Background: a cabinet's front covers must not come off without breaking a utility seal. A fixed tab stands out through each cover, and a part that turns on the cover has to lock into it.

Coordinates start at the pivot: x sideways, y toward the tab, z out from the cover's face.

- Pivot: a 4.8 mm rivet in the cover. Its head and spring washer are up to 11 mm across.
- Tab: a plate from x = -9 to -7 and y = 19.5 to 46.5, standing out to z = 27.
- Slot through the tab: y = 28.4 to 36, z = 6 to 22.
- The part enters the slot from the side of x = -9, and stops against that face.
- A seal must then keep it from turning back.
- It turns by hand, nearly a full circle from one side of the tab to the other.
- Rain. Keep within z = 80.
- 3,600 a year.

The hasp rubs on the cover and the tab at every use, which would wear through a coating. It is therefore bare stainless steel, 1.5 mm thick, laser-cut and bent twice.

A foot turns on the rivet through a 5 mm hole. From it rises an upright that meets the tab's face and acts as the stop. The upright's arm runs on to y = 31, where a tongue turns off through the slot.

The tongue is 14 mm high, so the 16 mm slot leaves 1 mm above and below. It is straight but travels on an arc. Its faces cross the tab between about y = 29 and 34, inside the slot.

The 8 mm seal eye is centred 13 mm past the tab, and a seal wider than the slot can't follow the tongue back through.

The foot, and the upright as far as y = 16, stay within about 19 mm of the pivot. The tab's nearest corner is 20.7 mm away, so they pass it. The upright has no hole for a padlock: one hung there would just turn with the hasp, and the cover would look locked when it isn't. Its only opening is a 10 × 3 mm slot for a seal's wire: from y = 11 to 19.5 it is clear of the tab, so the wire can run through it, round the tab's near edge and through the tongue's eye. That holds even a seal small enough to pass the tab's slot, but the wire must always go through the eye too. A seal hung in the slot alone just turns with the hasp: the cover looks locked and isn't. The tongue's 8 mm eye takes the seal, or a padlock with a shackle of up to 7 mm.

The model, in build123d:

```python
"""Seal hasp."""

import math
from functools import cache
from build123d import *

RIVET_HOLE = 5
HASP_T = 1.5
HASP_FOOT = 20
HASP_HIGH = 21
HASP_REACH = 31
HASP_TONGUE = 14
HASP_TIP, SEAL_EYE, SEAL_SLOT = 14, (8, 6), (3, (11, 21))  # each opening: its size and its place
TAB_T = 2
TAB_AT = (-8, 33)


def band(points, radius, offsets):
    """The strip between two offsets (to the left) of a line through points, whose corners have that radius."""
    points = [Vector(p) for p in points]
    ways = [(b - a).normalized() for a, b in zip(points, points[1:])]
    lefts = [way.rotate(Axis.Z, 90) for way in ways]
    with BuildSketch() as section:
        with BuildLine():
            for off in offsets:
                last = points[0] + lefts[0] * off
                for corner, before, after in zip(points[1:], lefts, lefts[1:]):
                    hand, middle = math.copysign(radius, before.cross(after).Z), (before + after).normalized()
                    centre = corner + middle * (hand / middle.dot(before))
                    arc = [centre + side * (off - hand) for side in (before, middle, after)]
                    Line(last, arc[0])
                    ThreePointArc(*arc)
                    last = arc[2]
                Line(last, points[-1] + lefts[-1] * off)
            for end in (0, -1):
                Line(*[points[end] + lefts[end] * off for off in offsets])
        make_face()
    return section.sketch


def folded(points, t, r=None):
    """The section of a sheet along its middle line; the inner bend radius is one thickness unless given."""
    return band(points, (r or t) + t / 2, (-t / 2, t / 2))


def patch(xs, ys, r=0):
    """A rectangle between two pairs of limits."""
    with BuildSketch() as sketch:
        with Locations((sum(xs) / 2, sum(ys) / 2)):
            Rectangle(abs(xs[1] - xs[0]), abs(ys[1] - ys[0]))
        if r:
            fillet(sketch.vertices(), r)
    return sketch.sketch


def outline(points, r=0):
    """A polygon; a third number at a corner is its own radius."""
    with BuildSketch() as sketch:
        with BuildLine():
            Polyline(*[p[:2] for p in points], close=True)
        make_face()
        for p in points:
            if radius := p[2] if len(p) > 2 else r:
                fillet(sketch.vertices().sort_by_distance((*p[:2], 0))[0], radius)
    return sketch.sketch


def circles(d, points=((0, 0),)):
    with BuildSketch() as sketch:
        with Locations(*points):
            Circle(d / 2)
    return sketch.sketch


def about(size, middle=0):
    return middle - size / 2, middle + size / 2


def along(axis, sketch, limits, mode=Mode.ADD):
    """Extrudes a sketch between two limits. Along X it lies in (Y, Z), along Y in (X, Z), along Z in (X, Y)."""
    low, high = sorted(limits)
    plane = {"X": Plane.YZ.offset(low), "Y": Plane.XZ.offset(-high), "Z": Plane.XY.offset(low)}[axis]
    extrude(plane * sketch, high - low, dir=plane.z_dir, mode=mode)


def cut(axis, sketch, limits):
    along(axis, sketch, limits, Mode.SUBTRACT)


@cache
def make_seal_hasp():
    """Swings on its rivet until the tongue stands through the tab, and takes a seal or a padlock there."""
    m, wall, foot = HASP_T / 2, TAB_AT[0] - (TAB_T + HASP_T) / 2, HASP_FOOT / 2
    tongue = HASP_HIGH - HASP_TONGUE, HASP_HIGH
    with BuildPart() as hasp:
        along("Y", folded([(wall, HASP_HIGH), (wall, m), (-4, m)], HASP_T), (-foot, 16))
        along("Z", outline([(-5, -foot), (foot, -foot, 2), (foot, foot, 2), (-5, foot)]), (0, HASP_T))
        along("Z", folded([(wall, 0), (wall, HASP_REACH), (HASP_TIP, HASP_REACH)], HASP_T), tongue)
        fillet(hasp.edges().filter_by(Axis.Y).group_by(Axis.X)[-1], 4)
        cut("Z", circles(RIVET_HOLE), (0, HASP_T))
        cut("Y", circles(SEAL_EYE[0], [(SEAL_EYE[1], sum(tongue) / 2)]), about(4, HASP_REACH))
        cut("X", patch(SEAL_SLOT[1], about(SEAL_SLOT[0], sum(tongue) / 2)), about(4, wall))  # for a wire that also runs through the eye
    return hasp.part


result = make_seal_hasp()
```
